- Behind the air slots in an inverter's side wall stand bare battery contacts at up to 58 V and 117 A. Nothing poked straight in through a slot may touch them.
- Datum: x = 0 on the contacts' line and toward the wall, y = 0 at their middle, z = 0 at the case's lower edge. The floor's top is at z = 15.
- Contacts: studs at y = -37.5, 12.5 and 37.5, up to z = 52. Their bars, 20 mm wide and at z = 38 to 40.5, reach x = 10.
- Wall: inner face at x = 40.6. Slots 4 mm wide, from z = 22 to 60; taller ones, from z = 37 to 103, beyond y = 50 and y = -90.
- A handle pocket hangs over the space, with its underside at z = 73.
- Fixings: M4 threads in the floor at x = 26, y = ±77.
- Probe force 10 N. Air must still pass. 1,500 a year.

The guard stands between slots and contacts, so it should insulate: 1.5 mm flame-retardant polycarbonate, cut and folded into an angle.

The upright stands at x = 15, 5 mm clear of the bars, and leaves 24 mm to the wall for the air. It rises to z = 70, above the studs and 3 mm below the handle pocket. It is 170 mm long, so it passes the outermost bar by 37 mm at each end.

A 10 N probe at z = 60 bends it there by about 10 × 43.5³ / (3 × 2,350 × 28) = 4.2 mm, if 100 mm of its length shares the load. That holds for a foot clamped all along. Two screws 154 mm apart let the angle twist between them as well: with the probe opposite a bar, at y = 37.5, by about 10 × 45 × 39.5 × 114.5 / (154 × 860 × 82) = 0.19 rad. At the bar, 25 mm above the floor, that is 4.7 mm, and the upright's own bending adds 1.5 mm. So the 5 mm gap closes and the guard leans on the bar. It insulates, so the probe still meets only polycarbonate, but this has to be tested.

The foot points toward the wall, over the two threads, with 4.5 mm holes. The upper corners are rounded to 5 mm.

A thin wire pushed steeply down from the tall slots might still pass over the top. I accept this, as the brief asks for straight entry only.

The model, in build123d:

```python
"""Bar guard. Keeps what is poked through the air slots off the bare pins and bars.

Drawn with x = 0 on its face toward the pins, which is the brief's x = 15; y and z are the brief's.
GUARD_X and BUS_Y count from the middle of the case.
"""

from build123d import *

CLEAR = {3: 3.4, 4: 4.5, 5: 5.5, 6: 6.6, 8: 9}
FOOT_SCREW = 11  # from the back of an angle to the screws in its foot
FLOOR = 15
BUS_Y = 20
GUARD_X, GUARD_L, GUARD_TOP, GUARD_FOOT, GUARD_T, GUARD_SCREWS = 253, 170, 70, 19, 1.5, 154  # x of the face toward the pins
GUARD_FIXINGS = [(GUARD_X + FOOT_SCREW, BUS_Y + v) for v in (-GUARD_SCREWS / 2, GUARD_SCREWS / 2)]


def bent(t, *line):
    """The section of a sheet folded along this middle line, with an inside radius of one thickness."""
    points = [Vector(p) for p in line]
    ways = [(b - a).normalized() for a, b in zip(points, points[1:])]
    turns = list(zip(points, [ways[0], *ways], [*ways, ways[-1]]))
    sides = {s: [p + Vector(0, 0, s).cross(a + b) * (t / 2 / (1 + a.dot(b))) for p, a, b in turns] for s in (1, -1)}
    with BuildSketch() as section:
        Polygon(*sides[-1], *reversed(sides[1]), align=None)
        for s, corners in sides.items():
            for corner, (_, a, b) in list(zip(corners, turns))[1:-1]:
                fillet(section.vertices().sort_by_distance(corner)[0], t if a.cross(b).Z * s > 0 else 2 * t)
    return section.sketch


def rounds(d, places):
    with BuildSketch() as sketch:
        with Locations(*places):
            Circle(d / 2)
    return sketch.sketch


def pierce(plane, *sketches, depth=3):
    """Cuts the sketches through the sheet that lies at this plane."""
    for sketch in sketches:
        extrude(plane * sketch, amount=depth, both=True, mode=Mode.SUBTRACT)


def shifted(places, x, y):
    return [(u + x, v + y) for u, v in places]


x, z = GUARD_T / 2, FLOOR + GUARD_T / 2
with BuildPart() as guard:
    extrude(Plane.XZ * bent(GUARD_T, (x, GUARD_TOP), (x, z), (GUARD_FOOT, z)), amount=GUARD_L / 2, both=True)
    fillet(guard.edges().filter_by(Axis.X).group_by(Axis.Z)[-1], 5)
    pierce(Plane.XY.offset(FLOOR), rounds(CLEAR[4], shifted(GUARD_FIXINGS, -GUARD_X, -BUS_Y)))

result = guard.part
```
